The frame of a pressure washer's cart has two upright hoops of 25 mm stainless tube, and this roof ties them together at the top and covers the pump end. Take the tops of the tubes as datum, with x running back from the front: the tubes' axes lie at y = ±250 and are straight from x = 70 to 740. The engine's fuel filler, 64 mm across, is centred at x = 455 and must stay free for a can; the fuel tank's top lies 49 mm below the tubes. The engine shakes the frame at 57 Hz, and the cart stands in rain. Yearly need: 100.

The roof is welded to the hoops, so it is of the same stainless steel, 304, laser-cut and folded from 2 mm sheet.

Over its folds it runs from x = 126 to 384. The front edge stays on the straight part of the tubes, and the rear one leaves 39 mm to the fuel filler. At 506 mm wide, the sheet ends 3 mm past the tubes' crowns, where the weld can be laid along its edge.

A flat sheet this thin would drum over the engine. The front and rear edges are therefore folded down by 20 mm, which stiffens the span and turns most of the raw edge down. The lips are 450 mm long and stop 12.5 mm short of each tube, so they need no fitting to its curve. They hang 20 mm below the tubes' tops, 29 mm above the fuel tank.

The folds alone don't stop the drumming. Between lips and tubes lies a flat field of 250 by 500 mm, which in 1 mm sheet would resonate at about 45 to 50 Hz, too near the engine's 57. The sheet is 2 mm thick for that reason, which lifts the resonance to about 80 Hz, 40% above the engine's. The roof then weighs 2.3 kg, twice as much as in 1 mm.

CAD program (CadQuery, mm):

```python
"""Cart roof."""

import math
import cadquery as cq

PIPE_D = 25
CART_HALF = 250
ROOF_T = 2  # in 1 mm, the field between lips and tubes would resonate near the engine's 57 Hz
PANEL_LIP = 18
ROOF_X = (130, 380)
DECK_END = CART_HALF - PIPE_D


def flange(t, r, x, out, half_length, leg):
    """Bends a leg down from the edge at x of a sheet that lies on z = 0; out is the side (1 or -1) it bends to."""
    s = math.sqrt(0.5)
    return (
        cq.Workplane("XZ", origin=(x, 0, 0))
        .moveTo(0, 0)
        .threePointArc((out * r * s, r * s - r), (out * r, -r))
        .lineTo(out * r, -r - leg)
        .lineTo(out * (r + t), -r - leg)
        .lineTo(out * (r + t), -r)
        .threePointArc((out * (r + t) * s, (r + t) * s - r), (0, t))
        .close()
        .extrude(half_length, both=True)
    )


result = (
    cq.Workplane("XY", origin=(ROOF_X[0], 0, 0))
    .box(ROOF_X[1] - ROOF_X[0], 2 * (CART_HALF + 3), ROOF_T, centered=(False, True, False))
    .union(flange(ROOF_T, ROOF_T, ROOF_X[0], -1, DECK_END, PANEL_LIP))
    .union(flange(ROOF_T, ROOF_T, ROOF_X[1], 1, DECK_END, PANEL_LIP))
)
```
